This is the visible skin of one side of a small desert rover's rear half; four are needed a year. Measured from its lower corner at the waist end, x outward and z up, three solar-panel brackets bolt to its outer face with M4 screws at (107.3, 139.2) and (91.0, 127.8), repeating twice at 132 mm in x, and a knock can pull 200 N on a screw through a 9 mm washer. Panel leads of 3.5 mm pass through in grommets for 6 mm holes at (93.4, 166.1), (225.4, 166.1) and (391.8, 117.0). Pine trim, 6 mm thick, is glued round the rim of the skin's outer face; it is 21 mm wide along the straight edges, and round the curved outer end it comes in two pieces with straight inner edges, each 21 mm wide at its ends and 41 mm at its middle. A 12 mm frame glued behind the skin takes the screws of four top panels, whose lower edges step down the outer end at (239, 273), (380, 269), (530, 172) and (598, 16), sloping 24, 30, 52 and 62 degrees; the skin must cover those fixings within 630 × 310 mm, in sun and blown sand.

The glued frame gives the side its stiffness, so the skin only has to close it and hold the bracket screws. I rout it from 4 mm plywood and varnish it, leaving the glued faces bare. Under a 9 mm washer, 200 N presses on about 48 mm², some 4 MPa, which plywood takes.

The top panels steepen toward the outer end, so the outline follows them: a straight top edge at 300 mm, then an arc of 300 mm radius down to the lower edge, 614 mm from the waist end. The arc passes about 11 mm outside the last panel's outermost screw, so the frame behind has wood round it. The waist end is square.

Six 4.5 mm holes take the bracket screws and three 6 mm holes the grommets. All go right through, so the board is cut from one face in one set-up and serves either side of the rover.

CAD program (FreeCAD, mm):

```python
"""Side board A. The lower corner at the waist end lies at x = 86, y = 0; Y is the brief's z, and the middle of the plywood lies on z = 0."""

import math
import FreeCAD as App
import Part
from FreeCAD import Vector

LENGTH = 1400
CLEAR = {3: 3.4, 4: 4.5, 5: 5.5}  # clearance holes by screw size
BOARD_Z, BOARD_HIGH = 78, 300
PLY = 4
BOW_ANGLE = 87
BOW_R = BOARD_HIGH / math.sin(math.radians(BOW_ANGLE))
BOW_X = LENGTH / 2 - BOW_R
LEAD_HOLE = 6
FLANK_Z = 231
FLANK_PITCH = 132
FLANK_LEAN = 35
FLANK_BOLTS = (24, 44)
LEAD_ACROSS, LEAD_ALONG = 20, 30
A = {"edge": 86, "flank": 213, "leads": (1, 1, -1)}


def polar(radius, angle, centre=Vector(0, 0, 0)):
    a = math.radians(angle)
    return centre + Vector(radius * math.cos(a), radius * math.sin(a), 0)


def board_outline(half):
    bow_centre = Vector(BOW_X, 0, 0)
    crest = polar(BOW_R, BOW_ANGLE, bow_centre)
    heel = Vector(half["edge"], 0, 0)
    tip = Vector(LENGTH / 2, 0, 0)
    sides = Part.makePolygon([tip, heel, Vector(half["edge"], BOARD_HIGH, 0), crest])
    bow = Part.Arc(crest, polar(BOW_R, BOW_ANGLE / 2, bow_centre), tip).toShape()
    return Part.Face(Part.Wire(sides.Edges + [bow]))


def flank_spot(half, k, across=0, along=0):
    """A point of the board, measured from the root of its k-th flank bracket."""
    root = Vector(half["flank"] + k * FLANK_PITCH, FLANK_Z - BOARD_Z, 0)
    return polar(along, 90 + FLANK_LEAN, polar(across, 180 + FLANK_LEAN, root))


def flank_bolts(half):
    return [flank_spot(half, k, across) for k in range(len(half["leads"])) for across in FLANK_BOLTS]


def lead_holes(half):
    return [flank_spot(half, k, LEAD_ACROSS, up * LEAD_ALONG) for k, up in enumerate(half["leads"])]


def hole(spot, radius):
    return Part.makeCylinder(radius, 2 * PLY, spot - Vector(0, 0, PLY))


half = A

board = board_outline(half).translated(Vector(0, 0, -PLY / 2)).extrude(Vector(0, 0, PLY))
holes = [hole(spot, CLEAR[4] / 2) for spot in flank_bolts(half)]
holes += [hole(spot, LEAD_HOLE / 2) for spot in lead_holes(half)]

result = board.cut(holes)
Part.show(result)
```
